When a circuit breaker opens, a spring turns its main shaft and an oil damper stops it. Both act on one pin, carried by two equal arms on the shaft. Design the arm; 1,000 are needed a year.

- Shaft: 40 mm steel bar.
- Pin: 12 mm, 70 mm from the shaft's axis, through both arms. Their middles are 21.4 mm apart.
- Between the arms a 32 mm roller turns on the pin. At the end of opening it lands on the damper's flat head, 26 mm across, which reaches under both arms. Only the roller may touch it. The arms slope down from the shaft to the pin, by 26° as the roller lands and 35° at the end of the damper's stroke.
- Spring: hooked on the pin 37.3 mm outside the nearer arm's middle. It pulls 1,160 N with the breaker closed and 540 N with it open.
- Damper: it takes up to 56 J over 10 mm, a mean of 5.6 kN.
- 10,000 operations, indoors.

The spring hangs outside the pair, so the arms do not share its pull. The nearer one takes 1,160 x 58.7 / 21.4 = 3.2 kN. When the damper acts, the farther one takes half its force and the spring's tilt: 2.8 + 0.9 = 3.7 kN.

The arm is a flat plate, laser-cut from 6 mm S355, which welds well to the shaft. It tapers from a 50 mm hub to a 26 mm eye, as the bending does. At the shaft's surface it is 44 mm wide, and 3,700 N x 50 mm / (6 x 44² / 6) gives 96 MPa.

The eye's radius is 13 mm against the roller's 16, so the roller stands 3 mm proud and lands first. Toward the shaft the arm's lower edge spreads by 10°, but the arm slopes by 26° or more, so that edge rises away from the head.

The hub's bore is 40.2 mm, to slip along the bar. The pin's hole is drawn as finished. The laser cuts it to 10 mm only, and it is bored and reamed to 12 mm through both arms after welding, or heat would leave the two holes out of line.

The model, in OpenSCAD:

```openscad
// Damper lever.

$fn = 192;

DAMPER_ROLLER_BORE = 12;
SHAFT_D = 40;
LEVER_T = 6;
LEVER_RING = 50;
ARM = 70;

eps = 0.01;

// Through hole along z.
module hole(d) {
    translate([0, 0, -eps])
        cylinder(d = d, h = LEVER_T + 2 * eps);
}

difference() {
    linear_extrude(LEVER_T)
        hull() {
            circle(d = LEVER_RING);
            translate([ARM, 0]) circle(r = 13);
        }
    hole(SHAFT_D + 0.2);
    translate([ARM, 0, 0]) hole(DAMPER_ROLLER_BORE);
}
```
